Under a floating spindle hangs a hub with the motor's magnets and an encoder ring; 200 a year. Datum: its upper face, z up.
- Above: a flat plate with M3 threads on a 66 mm circle from 30 degrees, 8 mm deep; a 3.2 mm dowel hole at (0, -21); a shaft nose 24.99 mm across, 4 mm long.
- Encoder ring: 75.4 mm across, top at z = -7. Its bore tapers at 15 degrees a side, from 58.75 mm at the top to 55 mm 7 mm lower. Six M3 screws on a 65 mm circle pull it upward, and it must be trued by them.
- Magnets: 18, flat-backed, 7.4 x 2.9 x 26 mm, from z = -23.5 down, 48 mm over their faces.
- Cover: 27 mm hole, z = -56.5 to -59; keep dust out.

Leave an 18 mm hole through. Peak torque 1.37 N m at up to 1,200 rpm.

Magnets need steel behind them to close their flux, so the hub is C45 with 11 mm of wall under them. Eighteen flats, 42 mm apart across the hub, are each 7.4 mm wide, like the magnets, and leave 0.1 mm for glue. A magnet on a flat cannot creep round. Peak torque asks 1,370 / 21 / 18 = 3.6 N of each.

Bore, upper face and taper are ground in one holding, so the ring's seat runs true to the shaft nose. The taper ends so that the ring sits 0.5 mm short of the flange; that gap lets its screws draw it true. The flange is 6.5 mm thick and 75 mm across, with the heads of the hub's own screws sunk in it.

Below the magnets a 25 mm neck reaches into the cover's hole, leaving a 1 mm ring gap. The bore is 20 mm. Turning and milling come before grinding; nickel guards the rest from rust.

The part in FreeCAD (millimetres):

```python
"""Rotor hub."""

import math
import FreeCAD as App
import Part
from FreeCAD import Vector


def polar(radius, angle):
    return radius * math.cos(math.radians(angle)), radius * math.sin(math.radians(angle))


def bolt_circle(diameter, count, start=0):
    return [polar(diameter / 2, start + 360 * k / count) for k in range(count)]


CLEARANCE = {2: 2.4, 3: 3.4, 4: 4.5, 5: 5.5, 6: 6.6}
COUNTERBORE = {3: 6, 4: 7.5, 5: 9.5, 6: 13}
DOWEL_TIGHT_D, DOWEL_SEAT = 2.98, 4.5  # the reamed hole
EDGE = 0.5  # edge break and lead-in
APERTURE = 20
NOSE_D = 25
NOSE_RECESS = 4.5
HUB_DOWEL = polar(21, 270)
HUB_FLANGE_D, HUB_FLANGE_T, HUB_SHOULDER_D, HUB_NOSE_D = 75, 6.5, 48, 25
HUB_MAGNET_TOP, HUB_END = -23.5, -58.5
HUB_SCREWS = bolt_circle(66, 6, 30)
HUB_SCREW_SEAT = 3.2
POLES = 18
MAGNET_SEAT_D = 43
MAGNET_FLATS = 42
MAGNET_D = 48
MAGNET_L = 26
SCALE_BORE = 55
SCALE_SCREWS = bolt_circle(65, 6)
TAPER, TAPER_L, TAPER_SEAT, SCALE_DRAW = 15, 7, 6, 0.5
TAPER_RATE = 2 * math.tan(math.radians(TAPER))
TAPER_D = SCALE_BORE + TAPER_RATE * TAPER_L  # at the ring's upper face
TAPER_END = -HUB_FLANGE_T - SCALE_DRAW - TAPER_SEAT
UP, DOWN = Vector(0, 0, 1), Vector(0, 0, -1)


def drill(d, depth, point, z, direction=DOWN):
    return Part.makeCylinder(d / 2, depth, Vector(*point, z), direction)


def counterbore(size, sink, depth, point, z, direction=DOWN):
    return [drill(COUNTERBORE[size], sink, point, z, direction),
            drill(CLEARANCE[size], depth, point, z, direction)]


def broken(corners):
    """Points (radius, 0, z) from corners (diameter, z) or (diameter, z, chamfer)."""
    plain, points = [Vector(c[0] / 2, 0, c[1]) for c in corners], []
    for k, corner in enumerate(corners):
        ends = (plain[k - 1], plain[(k + 1) % len(plain)]) if len(corner) == 3 else ()
        points += [plain[k] + (end - plain[k]).normalize() * corner[2] for end in ends] or [plain[k]]
    return points


def polygon_face(points):
    return Part.Face(Part.makePolygon(points + points[:1]))


HUB_TAPER = [(TAPER_D - TAPER_RATE * TAPER_SEAT, TAPER_END), (TAPER_D + TAPER_RATE * SCALE_DRAW, -HUB_FLANGE_T)]
HUB_SECTION = [
    (APERTURE, HUB_END, EDGE), (HUB_NOSE_D, HUB_END, EDGE), (HUB_NOSE_D, HUB_MAGNET_TOP - MAGNET_L),
    (MAGNET_SEAT_D, HUB_MAGNET_TOP - MAGNET_L, 2 * EDGE), (MAGNET_SEAT_D, HUB_MAGNET_TOP), (HUB_SHOULDER_D, HUB_MAGNET_TOP, EDGE),
    (HUB_SHOULDER_D, TAPER_END), (*HUB_TAPER[0], EDGE), HUB_TAPER[1], (HUB_FLANGE_D, -HUB_FLANGE_T, EDGE), (HUB_FLANGE_D, 0, EDGE),
    (NOSE_D, 0, EDGE), (NOSE_D, -NOSE_RECESS), (APERTURE, -NOSE_RECESS, EDGE)]
HUB_FLATS = bolt_circle(MAGNET_FLATS / math.cos(math.pi / POLES), POLES, 180 / POLES)

hub = polygon_face(broken(HUB_SECTION)).revolve(Vector(0, 0, 0), UP, 360)

flats = polygon_face([Vector(x, y, HUB_MAGNET_TOP) for x, y in HUB_FLATS]).extrude(DOWN * MAGNET_L)
hub = hub.cut(drill(MAGNET_D, MAGNET_L, (0, 0), HUB_MAGNET_TOP).cut(flats)).removeSplitter()

holes = []
for point in HUB_SCREWS:
    holes += counterbore(3, HUB_FLANGE_T - HUB_SCREW_SEAT, HUB_FLANGE_T, point, -HUB_FLANGE_T, UP)
for point in SCALE_SCREWS:
    holes.append(drill(3, HUB_FLANGE_T, point, 0))
holes.append(drill(DOWEL_TIGHT_D, DOWEL_SEAT, HUB_DOWEL, 0))

result = hub.cut(holes).removeSplitter()
Part.show(result)
```
